A chained axle on our robot rides in two plates that slide together to tighten the chain. This part joins the plates low down and gives the two adjusting bolts something to pull on.

Take the inner plate's facing side as zero. The outer plate faces it at 109 mm. Each plate is 6 mm thick with a reamed 10.00 to 10.02 mm hole, and another tie already clamps the pair. The adjusters are M6 bolts, fully threaded. They arrive level and square to the part, at 25 and 90 mm. At the start they reach 9 mm past its axis, and the part then moves 13 mm toward their heads.

Once set, other screws hold the plates, so the chain's working pull does not come here. Allow 500 N in all for dragging the axle while adjusting, at worst all at the outer plate. Two a year, working in oil and dust.

Turning the two bolts unequally must swing the axle square, so the bar has to fit both plates closely and take a thread at each bolt. I turn it from 6061-T6 bright bar, 16 mm across and 109 mm between shoulders, with 9.97 mm spigots 5 mm long. The other tie clamps the plates, so the ends need no threads and the bar is simply trapped between them.

Two M6 holes are cross-drilled and tapped in a jig at 25 and 90 mm. They go right through, because after 13 mm of travel the bolts stand 22 mm past the axis and must come out at the back.

The outer hole is the weak section. The outer plate's middle is 22 mm away, and about 160 mm³ of section modulus remains beside the hole: 500 × 22 / 160 = 69 MPa. 6061-T6 yields near 276 MPa, which is ample for adjusting.

The model, in CadQuery:

```python
"""Draw bar."""

import cadquery as cq

FRAME_W = 540
RAIL = 30
INNER_Y = 104  # inner rails under the batteries
BAY_Y = FRAME_W / 2 - RAIL  # inside face of the side rails
PLATE_T = 6  # bearing plates
OUTER_PLATE_Y, INNER_PLATE_Y = BAY_Y - PLATE_T, INNER_Y + RAIL / 2  # their inboard faces
SPACER_D = 16
SPIGOT_HOLE = 10
SPIGOT_L = 5
SPIGOT_PLAY = 0.03
DRAW_YS = (150, 215)
SPACER_L = OUTER_PLATE_Y - INNER_PLATE_Y - PLATE_T


def spigot_bar():
    """Its spigots locate an axle's two plates on each other."""
    spigots = (
        cq.Workplane("XY", origin=(0, 0, -SPIGOT_L))
        .circle((SPIGOT_HOLE - SPIGOT_PLAY) / 2)
        .extrude(SPACER_L + 2 * SPIGOT_L)
        .edges("%CIRCLE")
        .chamfer(0.5)
    )
    return (
        cq.Workplane("XY")
        .circle(SPACER_D / 2)
        .extrude(SPACER_L)
        .edges("%CIRCLE")
        .chamfer(0.5)
        .union(spigots)
    )


DRAW_HOLES = [y - INNER_PLATE_Y - PLATE_T for y in DRAW_YS]

draw_holes = (
    cq.Workplane("YZ")
    .pushPoints([(0, z) for z in DRAW_HOLES])
    .circle(3)  # M6
    .extrude(SPACER_D, both=True)
)

result = spigot_bar().cut(draw_holes)
```
